A robot wrist has two small servo motors, each driving a spur wheel. Design the pinion; at two per robot that is 800 a year.

Heights are from the motor's mounting face. The 9 mm shaft has its shoulder at 4 and its end at 20. It carries a 3 mm key that takes 1.4 mm of depth in the hub, and it has an M4 thread in the end. The hardened wheel has 33 teeth, module 0.8, 20° pressure angle. Its teeth lie from 10 to 19.5, and its axis is 22 mm away.

The motor goes in with the pinion already on it, through a 20 mm hole in the mounting plate. Torque peaks at 1.6 N m and reverses often; speed reaches 5,000 rpm. The gears run in grease, and backlash shows at the welding wire.

2 × 22 / 0.8 gives 55 teeth for the pair, so the pinion has 22. Its tips come to 19.2 mm, which just passes the 20 mm hole; a larger pinion would not.

The peak tooth force is 1.6 / 0.0088 = 182 N. That is modest, but the load reverses and wear would turn into play. So the part is 16MnCr5, turned, broached, hobbed and case-hardened, with its bore ground true to the shaft. The teeth are thinned by only 0.04 mm for backlash.

They run from 9.5 to 20.3, slightly past the wheel on both sides. The hub below is 15 mm in diameter, inside the 15.6 mm root, to let the hob run out. The keyway leaves 1.6 mm of hub above its middle and 1.4 mm at its corners, the thinnest place.

The pinion stands 0.3 mm past the shaft's end, so a washer and the M4 screw pull it against the shoulder.

The part in build123d (millimetres):

```python
"""Motor pinion."""

import math
from typing import NamedTuple
from build123d import *

LEAD_IN = 0.5
PITCH = {3: 0.5, 4: 0.7, 5: 0.8, 6: 1, 8: 1.25, 10: 1.5, 12: 1.75, 16: 2}
CLEARANCE = {3: 3.4, 4: 4.5, 5: 5.5, 6: 6.6, 8: 9, 10: 11, 12: 13.5, 16: 18}
COUNTERBORE = {3: 6, 4: 7.6, 5: 9.5, 6: 11, 8: 14.5, 10: 17.5, 12: 20, 16: 30}
KEY = {8: (2, 1.2, 1), 9: (3, 1.8, 1.4), 14: (5, 3, 2.3), 16: (5, 3, 2.3), 19: (6, 3.5, 2.8), 22: (6, 3.5, 2.8), 26: (5, 3, 2.3)}  # DIN 6885 keys: width, depth in shaft, in hub
AZ = Plane.XY
CENTRE = [(0, 0)]


def polar(radius, angle):
    return radius * math.cos(math.radians(angle)), radius * math.sin(math.radians(angle))


def circle(pcd, count, start=0.0, without=()):
    return [polar(pcd / 2, start + 360 * k / count) for k in range(count) if k not in without]


class Cut(NamedTuple):
    """A feature cut along the z of its frame, from top to bottom.
    kind: face, pocket, seat, drill, sink, ream, tap, slot (from one point to the other) or groove (from cored out to d)."""
    name: str
    kind: str
    frame: Plane
    points: list
    d: float | tuple  # a face or pocket may be (width, height, corner radius)
    top: float
    bottom: float
    cored: float = 0  # the hole that is there before it
    pitch: float = 0
    through: bool = False

    @property
    def way(self):
        return 1 if self.top > self.bottom else -1

    @property
    def lead(self):
        return self.pitch or PITCH[self.d]

    @property
    def tap_drill(self):
        return round(self.d - self.lead + 0.01, 1)

    @property
    def drilled_to(self):
        return self.bottom - self.way * 3 * self.lead


def block(xs, ys, zs, mode=Mode.ADD):
    with Locations((sum(xs) / 2, sum(ys) / 2, sum(zs) / 2)):
        Box(xs[1] - xs[0], ys[1] - ys[0], zs[1] - zs[0], mode=mode)


def thread(male, d, pitch, start, end):
    return {"male": male, "d": d, "pitch": pitch, "from": tuple(start), "to": tuple(end)}


def stand(frame, points, z, way=1):
    """Places on a face of a frame, with z up (1) or down (-1) its axis."""
    return [frame.location * Pos(*p, z) * Rot(0 if way > 0 else 180, 0, 0) for p in points]


class Bolts(NamedTuple):
    """Socket screws whose heads bear at seat and whose threads begin at joint; dowel: (diameter, length, point)."""
    size: int
    length: int
    points: list
    seat: float
    joint: float
    dowel: tuple = ()

    @property
    def way(self):
        return 1 if self.seat > self.joint else -1

    def pin_hole(self, frame, way):
        if not self.dowel:
            return []
        d, length, point = self.dowel
        return [Cut("dowel hole", "ream", frame, [point], d, self.joint, self.joint + way * (length / 2 + 1))]

    def clear(self, frame=AZ, sunk=0.0):
        heads = [Cut(f"M{self.size} head seats", "sink", frame, self.points, COUNTERBORE[self.size], self.seat + self.way * sunk, self.seat)] if sunk else []
        return [*heads, Cut(f"M{self.size} clearance holes", "drill", frame, self.points, CLEARANCE[self.size], self.seat, self.joint, through=True),
                *self.pin_hole(frame, self.way)]

    def tapped(self, frame=AZ, through=0.0):
        bottom = self.joint - self.way * through if through else self.seat - self.way * (self.length + 2 * PITCH[self.size])
        return [Cut(f"M{self.size} threads", "tap", frame, self.points, self.size, self.joint, bottom, through=bool(through)), *self.pin_hole(frame, -self.way)]

    def places(self, frame=AZ):
        return stand(frame, self.points, self.seat, self.way)

    def pin_place(self, frame=AZ):
        return stand(frame, [self.dowel[2]], self.joint - self.dowel[1] / 2)

    def clocking(self, about=(0, 0)):
        """Its dowel, paired with the pilot or the round dowel about which it clocks the piece."""
        d, length, point = self.dowel
        return Pins(d, length, [about, point], self.joint - length / 2)


class Pins(NamedTuple):
    """A pair of dowels that reach from start up their frame's axis."""
    d: int
    length: int
    points: list
    start: float

    def holes(self, top, bottom, frame=AZ, through=False):
        return Cut("dowel holes", "ream", frame, self.points, self.d, top, bottom, through=through)

    @property
    def first(self):
        return self._replace(points=self.points[:1])


def steps(z, *sizes):
    """A contour of (radius, z) from z on: each size is (diameter, end), or (diameter, end, diameter at the end) for a cone."""
    points = []
    for d, end, *taper in sizes:
        points += [(d / 2, z), ((taper[0] if taper else d) / 2, end)]
        z = end
    return [p for k, p in enumerate(points) if not k or p != points[k - 1]]


def chamfered(contour, out, size):
    """The contour with its proud square corners broken; out is 1 outside and -1 in a bore."""
    ends = [(contour[0][0] - out * 9, contour[0][1]), *contour, (contour[-1][0] - out * 9, contour[-1][1])]
    points = []
    for (r0, z0), (r, z), (r1, z1) in zip(ends, ends[1:], ends[2:]):
        if z0 == z and r1 == r and out * (r - r0) > size:
            points += [(r - out * size, z), (r, z + size)]
        elif z1 == z and r0 == r and out * (r - r1) > size:
            points += [(r, z - size), (r - out * size, z)]
        else:
            points.append((r, z))
    return points


class Round(NamedTuple):
    """A turned shape about z. grooves: (root diameter, from, to) outside; screws: (male, diameter, pitch, from, to)."""
    outside: list
    inside: list = ()
    edge: float = LEAD_IN
    grooves: list = ()
    screws: list = ()
    drilled: bool = False

    @property
    def skin(self):
        return chamfered(self.outside, 1, self.edge)

    @property
    def bore(self):
        return chamfered(self.inside, -1, self.edge) if self.inside and not self.drilled else list(self.inside)

    @property
    def threads(self):
        return [thread(male, d, pitch, (0, 0, a), (0, 0, b)) for male, d, pitch, a, b in self.screws]


def spin(points, frame=AZ, mode=Mode.ADD, rounds=()):
    """Revolves a half section of (radius, z) about the frame's axis; rounds: (corner, radius)."""
    with BuildSketch() as half:
        with BuildLine():
            Polyline(*points, close=True)
        make_face()
        for k, radius in rounds:
            fillet(half.vertices().sort_by_distance((*points[k], 0))[0], radius)
    revolve((frame.location * Rot(90, 0, 0) * half.sketch).faces(), Axis(frame.origin, frame.z_dir), mode=mode)


def turn(shape):
    skin = shape.skin
    spin(skin + (shape.bore[::-1] or [(0, skin[-1][1]), (0, skin[0][1])]))
    for d, a, b in shape.grooves:
        rim = max(r for r, z in skin) + 1
        spin([(d / 2, a), (rim, a), (rim, b), (d / 2, b)], mode=Mode.SUBTRACT)


def keyway(bore, z0, z1):
    width, _, depth = KEY[bore]
    block((0, bore / 2 + depth), (-width / 2, width / 2), (z0, z1), Mode.SUBTRACT)


PRESSURE_ANGLE = math.radians(20)


class Teeth(NamedTuple):
    module: float
    count: float
    start: float = 0
    end: float = 0
    backlash: float = 0.08

    @property
    def pitch_d(self):
        return self.module * self.count

    @property
    def tip_d(self):
        return self.pitch_d + 2 * self.module

    @property
    def root_d(self):
        return self.pitch_d - 2.5 * self.module

    @property
    def base_d(self):
        return self.pitch_d * math.cos(PRESSURE_ANGLE)

    def half(self, radius):
        """Half a tooth's angle at that radius."""
        roll = math.acos(min(self.base_d / 2 / radius, 1))
        return math.degrees((math.pi * self.module / 2 - self.backlash) / self.pitch_d + math.tan(PRESSURE_ANGLE) - PRESSURE_ANGLE - math.tan(roll) + roll)

    def flank(self):
        """Foot, middle and top of a gap's flank as (radius, angle from the gap's middle)."""
        foot, top = max(self.base_d, self.root_d + 0.6 * self.module) / 2, self.tip_d / 2 + 0.1 * self.module
        return [(r, 180 / self.count - self.half(r)) for r in (foot, (foot + top) / 2, top)]


def cut_teeth(teeth):
    flank, root = teeth.flank(), teeth.root_d / 2
    root_angle = 180 / teeth.count - teeth.half(root)
    with BuildSketch() as gap:
        with BuildLine():
            for s in (1, -1):
                ThreePointArc(*(polar(r, s * a) for r, a in flank))
            Polyline(polar(*flank[0]), polar(root, root_angle), polar(root, -root_angle), polar(flank[0][0], -flank[0][1]))
            Polyline(polar(*flank[2]), (teeth.tip_d / 2 + teeth.module, 0), polar(flank[2][0], -flank[2][1]))
        make_face()
    gaps = [Pos(0, 0, teeth.start) * Rot(0, 0, (k + 0.5) * 360 / teeth.count) * gap.face() for k in range(teeth.count)]
    extrude(gaps, teeth.end - teeth.start, dir=(0, 0, 1), mode=Mode.SUBTRACT)


class Motor(NamedTuple):
    rating: str
    size: float
    pilot: float
    spigot: float  # the pilot's length
    pcd: float
    screw: int
    flange: float
    shaft: int
    reach: float
    length: float
    cap: float
    end_thread: int = 0

    @property
    def large(self):
        return self.size > 80

    @property
    def shoulder(self):
        return self.spigot + 1.5

    @property
    def back(self):
        return self.cap - self.length

    @property
    def tower(self):
        return round(0.82 * self.size)

    @property
    def stack(self):
        return round(0.62 * self.back), -self.flange - 8

    @property
    def brake(self):
        return self.back + 6, round(0.76 * self.back)

    @property
    def sockets(self):
        """Thread and place of each socket; the small motors take the brake's cores through the power socket."""
        spots = {"power": (20 if self.large else 12, self.size / 2, self.back + 18 if self.large else self.back / 2),
                 "encoder": (12, self.tower / 2, -self.length + 0.4 * self.cap)}
        if self.large:
            spots["brake"] = (12, self.size / 2, -self.flange - 14)
        return {name: (d, Plane((x, 0, z), x_dir=(0, 0, 1), z_dir=(1, 0, 0))) for name, (d, x, z) in spots.items()}

    @property
    def end_hole(self):
        return [Cut("shaft end", "tap", AZ, CENTRE, self.end_thread, self.reach, self.reach - 18)] if self.end_thread else []

    def bolts(self, length):
        return Bolts(self.screw, length, circle(self.pcd, 4, 45), -self.flange, 0)


WRIST_MOTOR = Motor("AC servo motor 200 V 0.3 kW, 0.64 N m, 5000 rpm, with shaft seal, 90 V brake and absolute encoder", 54, 40, 2.5, 63, 4, 7, 9, 20, 105, 22, 4)
MOTOR_PINION_TEETH = Teeth(0.8, 22, 9.5, WRIST_MOTOR.reach + 0.3, 0.04)
MOTOR_PINION = Round(steps(WRIST_MOTOR.shoulder, (15, MOTOR_PINION_TEETH.start), (MOTOR_PINION_TEETH.tip_d, MOTOR_PINION_TEETH.end)),
                     steps(WRIST_MOTOR.shoulder, (WRIST_MOTOR.shaft, MOTOR_PINION_TEETH.end)), edge=0.3)

with BuildPart() as pinion:
    turn(MOTOR_PINION)
    keyway(WRIST_MOTOR.shaft, WRIST_MOTOR.shoulder, MOTOR_PINION_TEETH.end)
    cut_teeth(MOTOR_PINION_TEETH)

result = pinion.part
```
